The steering handle of a hand-pushed lifting machine stands on two upright cheeks, and this part carries them on the rear deck so that the handle can be taken off. Take the midpoint between the deck's rear holes as datum, x forward: the deck has 9 mm holes at x 0 and 125, y ±48, the tray under it ends at x −25, the cheeks are 5 mm thick with their inner faces at y ±25 and their feet from x −38 to 149, and ballast stands beyond y ±73. Someone may lean on the handle, 668 mm behind the datum, with 400 N straight down; the machine works in rain and dust, and 150 are built a year.

Leaning on the handle rocks the base over the tray's rear edge: 400 N × 643 mm = 257 N m. The front bolts resist at 150 mm from that edge, so each pulls with about 860 N.

That pull bends the plate between bolt and cheek, over 18 mm. Taking 40 mm of width as working, 5 mm plate sees 860 × 18 / 167 mm³ = 93 MPa, which S355 carries easily.

A flat laser-cut rectangle is enough, as the cheeks do the stiffening. It is 203 mm long, leaving 5 mm behind the cheeks' feet and 11 mm in front for welds. At 124 mm wide it keeps 9.5 mm of steel outside each bolt hole and stays 11 mm clear of the ballast. The corners are rounded to 10 mm. The four holes are 9 mm, for M8.

CAD program (CadQuery, mm):

```python
"""Tiller base, its underside on z = 0. Here x = 0 is its rear edge, 43 mm behind the midpoint between the deck's rear holes; the constants in x count from the machine's front axle."""

import cadquery as cq

SIDES = (-1, 1)  # right, left
CLEAR = {3: 3.4, 5: 5.5, 6: 6.6, 8: 9, 10: 11}  # clearance holes by thread
DECK_FRONT = -815
TILLER_T = 5
TILLER_BASE_REAR, TILLER_BASE_W, TILLER_BOLTS_X, TILLER_BOLT_Y = -1018, 124, (-975, -850), 48


def tiller_bolts(x0):
    return [(x - x0, s * TILLER_BOLT_Y) for x in TILLER_BOLTS_X for s in SIDES]


result = (
    cq.Workplane("XY")
    .box(DECK_FRONT - TILLER_BASE_REAR, TILLER_BASE_W, TILLER_T, centered=(False, True, False))
    .edges("|Z")
    .fillet(10)
    .workplane(origin=(0, 0, 0))
    .pushPoints(tiller_bolts(TILLER_BASE_REAR))
    .circle(CLEAR[8] / 2)
    .cutThruAll()
)
```
